Inside each swept fin of a small unmanned aeroplane, a rib ties two 0.8 mm skins to a tube spar, 110 mm up the rudder's hinge line. It lies square to that line. Distances below run forward from the hinge line.

| Ahead of hinge, mm | Skin's inner face from the middle plane, mm |
|---|---|
| 218 | 9.6 |
| 170 | 16.5 |
| 105 | 17.1 |
| 60 | 14.9 |
| 16 | 11.4 |

- The bond line to each skin is 0.12 mm.
- Spar: 14 mm tube, centred 105 mm ahead, parallel to the hinge line.
- A lining strip in the fin's nose ends 218 mm ahead; a cross web's front face stands 16 mm ahead.
- Side load about 50 N, in a gust at 35 m/s.
- Weight at the tail upsets the balance, so keep it low.
- 80 a year.

The skins set the outline, so what remains is how thick, of what, and where to take weight out.

Fifty newtons asks for little strength, and 3 mm birch plywood gives an edge wide enough to glue a skin to. It is laser-cut, then varnished except on the bond faces. The blank runs from the nose strip to 0.1 mm short of the web, about 202 mm, so it drops in without trimming.

The spar's hole is 14.3 mm, which leaves room for glue and nearly 10 mm of wood on each side. Behind it a tapered window follows the fin's section with a 6 mm rim. About 9 mm of wood separates the window from the spar's hole, and 10 mm remains in front of the web. Left whole, the part ahead of the spar would be two thirds of the wood. 50 N does not need it all, and the rib would weigh 10 g, nearly 3 g too much. A second tapered window there brings it down to about 7 g. Its ends have 11 mm radius centred 133 mm ahead of the hinge line and 8 mm radius centred 190 mm ahead; that keeps the 6 mm rim and over 9 mm of wood to the spar's hole.

CAD program (FreeCAD, mm):

```python
"""Fin lower rib. x runs aft from the hinge line, so what lies ahead of it is negative; z runs up that line from the rib's lower face."""

import math
import FreeCAD as App
import Part
from FreeCAD import Vector

GLUE, BOND = 0.3, 0.12  # play of a bonded round seat; bond line under a skin
EDGE = 0.5  # half the thickness of a trailing edge
RIB_PLY = 3
TAIL_SKIN = 0.8
FIN_STRIP_ROWS, FIN_STRIP_SHARE = (800, 980), 0.05  # the heights at which the strip is fitted, and its share of the chord
FIN_ROWS = [(472, 1598, 1785, 0, -18), (475, 1594, 1785, 5, -16), (481, 1585, 1786, 9.5, -10), (505, 1552, 1786, 14, -2), (550, 1497, 1787, 18, 0),
            (580, 1458, 1788, 19.5, 0), (600, 1416, 1789, 20, 0), (624, 1378, 1789, 20, 0), (655, 1384, 1793, 20, 0), (684, 1412, 1800, 20, 0),
            (720, 1446, 1809, 19, 0), (800, 1498, 1829, 17.5, 0), (890, 1556, 1852, 15.5, 0), (980, 1614, 1874, 13.5, 0), (1040, 1652, 1890, 12.5, 2),
            (1064, 1668, 1896, 10.5, 14), (1073, 1674, 1898, 6, 24), (1077, 1677, 1899, 0, 27)]
RUDDER_FOOT, RUDDER_RAKE = (1715, 669), 17.5
RUDDER_WEB = -13
FIN_SPAR = (14, 1)
FIN_SPAR_AT = -105
FIN_RIB_AT = (110, 310)
Z = Vector(0, 0, 1)


def sin(degrees):
    return math.sin(math.radians(degrees))


def cos(degrees):
    return math.cos(math.radians(degrees))


def atan(rise, run):
    return math.degrees(math.atan2(rise, run))


def curve(points):
    spline = Part.BSplineCurve()
    spline.interpolate(Points=points, Parameters=[float(k) for k in range(len(points))])
    return spline.toShape()


def hull(*circles):
    """The outline of a belt round circles (x, y, radius) that are listed anticlockwise."""
    ways = [atan(b[1] - a[1], b[0] - a[0]) - math.degrees(math.acos((a[2] - b[2]) / math.dist(a[:2], b[:2]))) for a, b in zip(circles, circles[1:] + circles[:1])]
    rim = lambda c, angle: Vector(c[0] + c[2] * cos(angle), c[1] + c[2] * sin(angle), 0)
    edges = []
    for k, c in enumerate(circles):
        start, turn = ways[k - 1], (ways[k] - ways[k - 1]) % 360
        edges += [Part.Arc(rim(c, start), rim(c, start + turn / 2), rim(c, start + turn)).toShape(),
                  Part.LineSegment(rim(c, ways[k]), rim(circles[(k + 1) % len(circles)], ways[k])).toShape()]
    return Part.Face(Part.Wire(edges))


def between(xs, values, x):
    """The value at x on a smooth curve through the given ones that never overshoots them."""
    steps = [b - a for a, b in zip(xs, xs[1:])]
    rates = [(b - a) / h for a, b, h in zip(values, values[1:], steps)]
    slopes = [rates[0], *(2 * p * q / (p + q) if p * q > 0 else 0 for p, q in zip(rates, rates[1:])), rates[-1]]
    k = min(max(sum(a <= x for a in xs) - 1, 0), len(steps) - 1)
    t, h = (x - xs[k]) / steps[k], steps[k]
    return (1 + 2 * t) * (1 - t) ** 2 * values[k] + t * (1 - t) ** 2 * h * slopes[k] + t * t * (3 - 2 * t) * values[k + 1] + t * t * (t - 1) * h * slopes[k + 1]


def last_where(holds, low, high):
    """The greatest value between low and high for which holds() is true."""
    for _ in range(36):
        low, high = ((low + high) / 2, high) if holds((low + high) / 2) else (low, (low + high) / 2)
    return low


def spaced(start, end, count):
    return [start + (end - start) * k / (count - 1) for k in range(count)]


def naca(u):
    """The NACA four-digit thickness at the share u of the chord, 1 at its greatest."""
    return 10 * (0.2969 * math.sqrt(u) - 0.126 * u - 0.3516 * u ** 2 + 0.2843 * u ** 3 - 0.1036 * u ** 4)


def point(x, y):
    """The point x up the hinge line and y aft of it, in the frame of the whole fin."""
    return Vector(*RUDDER_FOOT, 0) + Vector(sin(RUDDER_RAKE), cos(RUDDER_RAKE), 0) * x + Vector(cos(RUDDER_RAKE), -sin(RUDDER_RAKE), 0) * y


def fin_shape(u):
    return naca(u) * (1 + 0.35 * u * u)


FIN_RUN = [0]
for a, b in zip(FIN_ROWS, FIN_ROWS[1:]):
    FIN_RUN.append(FIN_RUN[-1] + math.dist((a[0], a[1] / 2, 4 * a[3], a[4]), (b[0], b[1] / 2, 4 * b[3], b[4])))


def fin_row(run, inset):
    row = lambda s: [between(FIN_RUN, column, s) for column in zip(*FIN_ROWS)]
    (z, le, te, half, bow), before, after = row(run), row(max(run - 2, 0)), row(min(run + 2, FIN_RUN[-1]))
    rake = min(math.hypot(1, (after[1] - before[1]) / (after[0] - before[0])), 2)
    return z + 0.55 * inset * (1 - 2 * run / FIN_RUN[-1]) ** 9, le + 0.7 * inset * rake, te, half, bow


def fin_half(p, inset):
    """Half the fin's thickness, inset under the skin, at a point of its straight part."""
    _, le, te, half, _ = fin_row(last_where(lambda s: fin_row(s, inset)[0] < p.y, 0, FIN_RUN[-1]), inset)
    return EDGE - inset + half * fin_shape(min(max((p.x - le) / (te - le), 0), 1))


def web(stations, spans):
    """A plywood web whose two edges follow the lowest and highest points given at each station."""
    low = [Vector(u, span[0], 0) for u, span in zip(stations, spans)]
    high = [Vector(u, span[1], 0) for u, span in zip(stations, spans)][::-1]
    outline = Part.Wire([curve(low), Part.LineSegment(low[-1], high[0]).toShape(),
                         curve(high), Part.LineSegment(high[-1], low[0]).toShape()])
    return Part.Face(outline).extrude(Z * RIB_PLY)


FIN_INSET = TAIL_SKIN + BOND


def fin_span(along, aft):
    half = min(fin_half(point(u, v), FIN_INSET) for u in along for v in aft)
    return -half, half


def fin_seam(height):
    """The point of the chord plane between the two edges of the fin's nose strip at that height."""
    _, le, te, _, _ = fin_row(last_where(lambda s: fin_row(s, 0)[0] < height, 0, FIN_RUN[-1]), 0)
    return Vector(le + FIN_STRIP_SHARE * (te - le) + EDGE, height, 0)


station = FIN_RIB_AT[0]

faces = (station, station + RIB_PLY)
first, last = [fin_seam(height) for height in FIN_STRIP_ROWS]
forward = Z.cross(last - first)
forward.normalize()
nose = max(last_where(lambda v: (point(u, v) - first).dot(forward) > -BOND, -260, FIN_SPAR_AT) for u in faces)
stations = [nose + (RUDDER_WEB - RIB_PLY - 0.1 - nose) * u ** 1.5 for u in spaced(0, 1, 9)]

rib = web(stations, [fin_span(faces, [v]) for v in stations])
spar_hole = Part.makeCylinder((FIN_SPAR[0] + GLUE) / 2, RIB_PLY, Vector(FIN_SPAR_AT, 0, 0))
aft_window = hull(*[(v, 0, fin_span(faces, [v])[1] - 6) for v in (FIN_SPAR_AT + 26, RUDDER_WEB - 20)]).extrude(Z * RIB_PLY)
fore_window = hull((FIN_SPAR_AT - 85, 0, 8), (FIN_SPAR_AT - 28, 0, 11)).extrude(Z * RIB_PLY)  # the window ahead of the spar
rib = rib.cut(spar_hole).cut(aft_window).cut(fore_window)

result = rib
Part.show(result)
```
